Two dovetail rails cross at right angles, their faces 8 mm apart, and a two-piece clamp holds them together. Your part is the half that receives the screw. Take the midpoint between the crossing rails as datum.

Both rails are 12.5 mm over the tips and 2.5 mm high, with 45° flanks. The other half is already designed. It hooks the far flank of each rail, and its flat parting face stands 1.3 mm from the datum, square to the diagonal between the rails. An M4 screw comes out of it along that diagonal, reaches 5.2 mm past the datum into your half, and is tightened to 1.2 N m.

The worst joint carries 32 N from a suction cup, pulling the rails apart and acting 25 mm to one side of the datum along one rail and 23 mm along the other. The clamp is loosened and moved on site. It takes 160 of these a year.

One screw has to close on two rails at once, so the half is a 19 mm square cut along its diagonal, with one jaw above for one rail and one below for the other. Its parting face lies 0.5 mm past the datum, towards the other half. That leaves a 0.8 mm gap to the other half, so the screw pulls on the rails and not on closed faces.

The jaws reach 2.2 mm down the 45° flanks. At 1.2 N m the screw pulls about 1,500 N, or 1,060 N across each rail. The cup's moment is about 1.1 N m, which over a 12.5 mm rail is 88 N.

I mill it from 7075-T6, because thin jaw lips and an aluminium M4 thread that is reopened on site want the stronger alloy. The thread is 6.9 mm long in a blind hole. The outer corner is cut off square to the screw, and a 2 mm dimple marks this half.

CAD program (CadQuery, mm):

```python
"""Cross clamp nut."""

import math
import cadquery as cq

TAP_DRILL = {2: 1.6, 2.5: 2.05, 3: 2.5, 4: 3.3, 5: 4.2, 6: 5}
RAIL_W = 12.5
RAIL_TIP = 0.5
JAW_H, JAW_LAND = 2.2, 0.3
GAP = 8  # between two rails that one clamp joins
SIZE, CORNER = 19, 6.5
NUT_SPLIT, CLAMP_TIP = 0.5, 1.5
DIMPLE_D, DIMPLE_H, DIMPLE_X, DIMPLE_Z = 2, 0.6, -2, 3.5  # on the tapped half of a cross clamp


def drill(at, across, d, depth, tapped=0, point=118):
    """A drill's body, revolved about the local y axis; across is the local x axis, level with XY."""
    r = (TAP_DRILL[d] if tapped else d) / 2
    tip = depth + r / math.tan(math.radians(point / 2))
    thread = [(d / 2, 0), (d / 2, tapped), (r, tapped)] if tapped else [(r, 0)]
    return (
        cq.Workplane(cq.Plane(origin=at, xDir=across, normal=(0, 0, 1)))
        .polyline([(0, 0), *thread, (r, depth), (0, tip)])
        .close()
        .revolve(360, (0, 0), (0, 1))
    )


def jaw(width):
    """A jaw's inner face, from the rail's face to the jaw's tip."""
    root = width / 2 + RAIL_TIP
    lip = root - JAW_H + JAW_LAND
    return [(root, 0), (lip, JAW_LAND - JAW_H), (lip, -JAW_H)]


def clamp_half():
    """Each half has one jaw for the rail above and one for the rail below; the diagonal screw closes both."""
    h = SIZE / 2
    end = -NUT_SPLIT * math.sqrt(2) - h + CLAMP_TIP
    outline = [(end, h - CLAMP_TIP), (h - CLAMP_TIP, end), (h, end), (h, h - CORNER), (h - CORNER, h), (end, h)]
    rail = [(-SIZE, 0), *jaw(RAIL_W), (-SIZE, -JAW_H)]
    above = [(u, GAP / 2 - v) for u, v in rail]
    below = [(u, v - GAP / 2) for u, v in rail]
    start = -NUT_SPLIT / math.sqrt(2)
    return (
        cq.Workplane("XY")
        .polyline(outline)
        .close()
        .extrude(GAP / 2 + JAW_H, both=True)
        .cut(cq.Workplane("XZ").polyline(above).close().extrude(SIZE, both=True))
        .cut(cq.Workplane("YZ").polyline(below).close().extrude(SIZE, both=True))
        .cut(drill((start, start, 0), (1, -1, 0), 4, 8, tapped=6.9, point=140))
    )


dimple = drill((DIMPLE_X, SIZE / 2, DIMPLE_Z), (-1, 0, 0), DIMPLE_D, DIMPLE_H)

result = clamp_half().cut(dimple)
```
